The auxiliary switches must follow the breaker's main shaft. This part joins the two.

With the breaker open, and measured from the main shaft's axis, the driving pin is 38.2 forward and 11.8 up, and the switch lever's pin is 86.2 forward and 98.3 up. Both pins are 5.94 in diameter and stand on faces in one plane; each leaves 3.4 between its face and a retaining head or clip. As the breaker closes, the main shaft turns 34° and takes its pin down. The switch, whose axis is 120 forward and 86 up, should turn about as far.

On its way the part goes through a slot in a shelf, 56 to 59 above the axis. The slot is 10 wide, with its middle 1.5 out from the faces that the pins stand on, and runs from 40 to 96 forward. Friction in the switches is a few newtons, but opening takes only about 30 ms. 600 a year.

Both pins stand on the same plane, so a flat link will do, laser-cut from mild steel and zinc-plated. The pins are 48.0 apart in depth and 86.5 in height, which makes the centres 98.9.

I take 3 mm sheet: it leaves 0.4 of side play, and over 3 on each side in the shelf's slot. The ends have a radius of 7, so 4 of metal surrounds each hole, and the link is 14 wide all along. That is far more than a few newtons need, and more than buckling asks when the breaker snaps open: pinned at both ends, the link bows across its 3 mm only at about 6.7 kN, while 24 of travel in 30 ms takes some 50 m/s², or 5 N for each 100 g moved. The width is there for the metal round the holes. Inclined as it is, it stays inside the slot at both ends of its swing.

The two holes are reamed to 6, because any slack here delays the switches. That leaves 0.06 on the pins, of which the zinc takes about 0.02, so the link still turns freely.

The model, in CadQuery:

```python
"""Switch link, flat on z = 0. The driving pin's hole is at the origin, and the switch lever's lies along +x.

HINGE, POLE_SHAFT and AUX_SHAFT are (depth, height) in the breaker, with forward negative; POLE_SHAFT is the main shaft's axis.
"""

import math
import cadquery as cq


def polar(origin, radius, angle):
    return origin[0] + radius * math.cos(math.radians(angle)), origin[1] + radius * math.sin(math.radians(angle))


def aim(a, b):
    return math.degrees(math.atan2(b[1] - a[1], b[0] - a[0])) % 360


def meet(a, from_a, b, from_b, hand):
    """Where two links from a and b join: left (1) or right (-1) of the line from a to b."""
    span = math.dist(a, b)
    return polar(a, from_a, aim(a, b) + hand * math.degrees(math.acos((from_a**2 + span**2 - from_b**2) / (2 * from_a * span))))


O = (0, 0)
UPPER_Z = 344
HINGE = (-48, 368)
ARM_OPEN = 22
LUG = (-57, 13)
POLE_SHAFT = (-150, 285)
POLE_CRANK = 45
SIGNAL_CRANK = 40
POLE_LINK = 87
SIGNAL_D = 6

LUG_PIN = polar(HINGE, math.hypot(*LUG), aim(O, LUG) + ARM_OPEN)
CRANK_PIN = meet(POLE_SHAFT, POLE_CRANK, LUG_PIN, POLE_LINK, -1)
SHAFT_OPEN = aim(POLE_SHAFT, CRANK_PIN)
SIGNAL_PIN, THIN_T = polar(POLE_SHAFT, SIGNAL_CRANK, SHAFT_OPEN + 180), 3
AUX_SHAFT = (-270, UPPER_Z + 27)
AUX_LEVER = 36
AUX_LEAN = 20
AUX_PIN = polar(AUX_SHAFT, AUX_LEVER, AUX_LEAN)

long = math.dist(SIGNAL_PIN, AUX_PIN)
t = THIN_T
radius = 7
hole = SIGNAL_D

result = (
    cq.Workplane("XY", origin=(long / 2, 0, 0))
    .slot2D(long + 2 * radius, 2 * radius)
    .extrude(t)
    .faces(">Z")
    .workplane(origin=(long / 2, 0, t))
    .rarray(long, 1, 2, 1)
    .hole(hole)
)
```
